A thin flag mast makes a sidewalk robot visible to drivers, and this socket holds the foot of that 8 mm glass-fibre rod upright against the flat side of the robot's body, 12 mm out from it. From the socket's foot, two M5 screws come through the 1.5 mm skin and a 5 mm backing plate at 9 and 27 mm up, the rod's lower end stands at 36 mm and its tip at 603 mm; the wheels, 38 mm outside the skin, are the limit outward. A child's 20 N tug at the tip must not loosen anything, a bent or broken mast should come out with one key, and the works needs 400 sockets a year, for use outdoors.

Everything here lies along one upright line, so a length sawn from bevelled strip will do, with a few drilled holes. 6061-T6 takes good threads and, powder-coated, stands the weather.

The strip is 20 × 24 mm. With the rod in its middle, 12 mm from the skin, the outer wall is 8 mm thick, which gives an M5 set screw its full length of thread at 56 mm up. Loosen that and a bent mast lifts out. One that snaps at the socket's mouth, where it bends hardest, leaves a 40 mm stub with nothing to grip, and a blind bore gives no way to push it out. So a 3.5 mm hole runs up the middle, from the foot through 36 mm into the bore: the long arm of the set screw's 2.5 mm key pushes the stub up until fingers can grip it, and rain drains away. M5 × 16 screws reach 9.5 mm into the piece and stop short of this hole, which begins 10.25 mm in. The outer corners are bevelled by 4 mm, as people brush past, and the piece ends 14 mm inside the wheels.

A height of 76 mm puts 40 mm of the rod into an 8.1 mm bore, five times its thickness. The screws' threads lie below the bore, so they can be 13 mm deep without meeting the rod. They cross the 3.5 mm hole only beyond the screws' ends.

A tug gives 20 × 0.603 = 12 N m about the foot. The upper screw then pulls with about 400 N, which is easy for M5.

CAD program (CadQuery, mm):

```python
"""Mast socket."""

import cadquery as cq

BOX_W = 540
MAST_Y = 282
MAST_D = 8
MAST_Z = (596, 1163)
MAST_SOCKET, MAST_SOCKET_Z, MAST_SCREW_Z, MAST_THREAD_DEPTH = (20, 24, 76), 560, (9, 27), 13
MAST_SET_SCREW_Z = 56
MAST_PUSH_D = 3.5  # the set screw's key pushes a broken rod out through this hole, and rain drains

height = MAST_SOCKET[2]
screw_points = [(0, z) for z in MAST_SCREW_Z]

socket = (
    cq.Workplane("XY")
    .box(*MAST_SOCKET, centered=(True, True, False))
    .edges("|Z and >Y")
    .chamfer(4)
    .faces(">Z")
    .workplane(origin=(0, 0, height))
    .hole(MAST_D + 0.1, MAST_SOCKET_Z + height - MAST_Z[0])
    .faces(">Z")
    .workplane(origin=(0, 0, height))
    .hole(MAST_PUSH_D, height + 1)
)
socket = (
    socket.copyWorkplane(cq.Workplane("XZ", origin=(0, BOX_W / 2 - MAST_Y, 0)))
    .pushPoints(screw_points)
    .hole(5, MAST_THREAD_DEPTH)  # M5
    .pushPoints(screw_points)
    .hole(4.2, MAST_THREAD_DEPTH + 3)
)
set_screw = (
    cq.Workplane("XZ")
    .moveTo(0, MAST_SET_SCREW_Z)
    .circle(2.5)  # M5
    .extrude(-MAST_SOCKET[1])
)

result = socket.cut(set_screw)
```
